- Presses a felt pad up against a rail to give a camera slider some resistance. 300 a year, in dust and damp.
- Datum: a vertical 6 mm shank and the floor of the pocket around it.
- Pocket: 16 mm wide, back wall 5.6 mm behind the axis, open front 7 mm before it, roof at 39.5, corner radii 3.2 mm.
- The rail's face is at height 37.5, from 8.3 to 12.3 mm before the axis. The felt is 28 × 4 × 2 mm and is pressed in by 0.2 mm.
- A 10 mm spring pushes up from below with up to 101 N; its top is at height 23.
- A 5 mm peg on the spring's nut reaches from 5.5 to 11.5 mm before the axis. Its centre is at height 3 when loose and 7 when tight. At the loose end it must draw the pad 0.4 mm clear, and otherwise leave the shoe alone.
- Below the front, the rail begins at height -3.5; a raceway starts 13.2 mm out.

The spring pushes 10 mm behind the pad, so the shoe wants to tilt. A body 12.7 mm high with a 6.1 mm bore guides it on the shank, and its 15.8 mm width keeps it straight in the pocket.

Outside the pocket the nose widens to 28 mm to back the whole felt. From the same front slab, 4.8 mm thick, a leg hangs down with a 10 mm eye around the peg. With the pad pressed, the eye's lower edge is at 1.1 mm. The peg's underside drops to 0.5 mm at the loose end and so pulls the shoe down 0.6 mm: 0.2 mm to release the felt and 0.4 mm of clearance. Above that the peg has room to rise without touching.

The leg ends 1.5 mm above the rail when down. Brass slides on both steel and aluminium, and one milled piece keeps eye and pad in step.

The part in build123d (millimetres):

```python
"""Drag shoe. The origin lies on the shank's axis in the body's underside, 23 mm above the pocket's floor with the pad pressed; +Y points to the front.
SHOE_Z and the other heights count from the rail's foot, 15 mm below that floor."""

from build123d import *

LEAD_IN = 0.3  # chamfer at the mouth of a fitted bore
RAIL_H = 64
GAUGE = 180  # clear between the lips
LIP = 11.5
LIP_CHAMFER = 0.3
LIP_Y = GAUGE / 2
LAND_Y, LAND_W, LAND_Z = LIP_Y + LIP_CHAMFER, 4, RAIL_H - LIP
POCKET_R = 3.2
NOSE_Y = 89.5
NOSE_Z = 47
STEM_BORE = 6.1
DRAG_AT = (58, 82)
SHOE_W, SHOE_Z, SHOE_BACK, POCKET_Z = 15.8, 38, 76.5, (15, 54.5)  # the pocket's roof leaves the shoe room to follow the felt's wear
DRAG_NUT_H = 6
PEG_D = 5
EYE_D = 10
EYE_WALL = 2.5
DRAG_PAD_L, DRAG_PAD_T, DRAG_PAD_BITE, DRAG_PAD_GAP = 28, 2, 0.2, 0.4  # the gap is that of the loose end
DRAG_PAD_Z = LAND_Z + DRAG_PAD_BITE - DRAG_PAD_T
SHOE_DROP = DRAG_PAD_BITE + DRAG_PAD_GAP
EYE_Z = POCKET_Z[0] + SHOE_DROP + (DRAG_NUT_H - PEG_D + EYE_D) / 2
SIDES = (-1, 1)


class Turned(BasePartObject):
    """A body of revolution about Z through points (radius, z)."""

    def __init__(self, points, mode=Mode.ADD):
        outline = Wire.make_polygon([(r, 0, z) for r, z in points])
        super().__init__(Solid.revolve(Face(outline), 360, Axis.Z), mode=mode)


class LeadIn(Turned):
    """The chamfer at the mouth of a bore."""

    def __init__(self, d, c=LEAD_IN):
        super().__init__([(0, 0), (d / 2 + c, 0), (d / 2 - c, -2 * c), (0, -2 * c)], Mode.SUBTRACT)


def facing(at, normal):
    return Plane(origin=at, z_dir=normal)


def corners_at(sketch, *points):
    return [sketch.vertices().sort_by_distance((*p, 0))[0] for p in points]


def shoe_section(ears=False):
    """Seen from the front; the ears widen the nose for the pad, and a leg hangs from it before the nut."""
    with BuildSketch() as section:
        Rectangle(SHOE_W, DRAG_PAD_Z - SHOE_Z, align=(Align.CENTER, Align.MIN))
        if ears:
            with Locations((0, NOSE_Z - SHOE_Z)):
                Rectangle(DRAG_PAD_L, DRAG_PAD_Z - NOSE_Z, align=(Align.CENTER, Align.MIN))
            Rectangle(SHOE_W, SHOE_Z - EYE_Z + EYE_D / 2 + EYE_WALL, align=(Align.CENTER, Align.MAX))
            fillet(corners_at(section, *[(s * SHOE_W / 2, NOSE_Z - SHOE_Z) for s in SIDES]), POCKET_R)
    return section.sketch


front = LAND_Y + LAND_W
with BuildPart() as shoe:
    for section, back in ((shoe_section(), SHOE_BACK), (shoe_section(ears=True), NOSE_Y)):
        with BuildSketch(Plane.XZ.offset(DRAG_AT[1] - front)):
            add(section)
        extrude(amount=front - back)
    with Locations((0, 0, DRAG_PAD_Z - SHOE_Z)):
        Hole(STEM_BORE / 2)
        LeadIn(STEM_BORE)
    with Locations(facing((0, front - DRAG_AT[1], EYE_Z - SHOE_Z), (0, 1, 0))):
        Hole(EYE_D / 2)

result = shoe.part
```
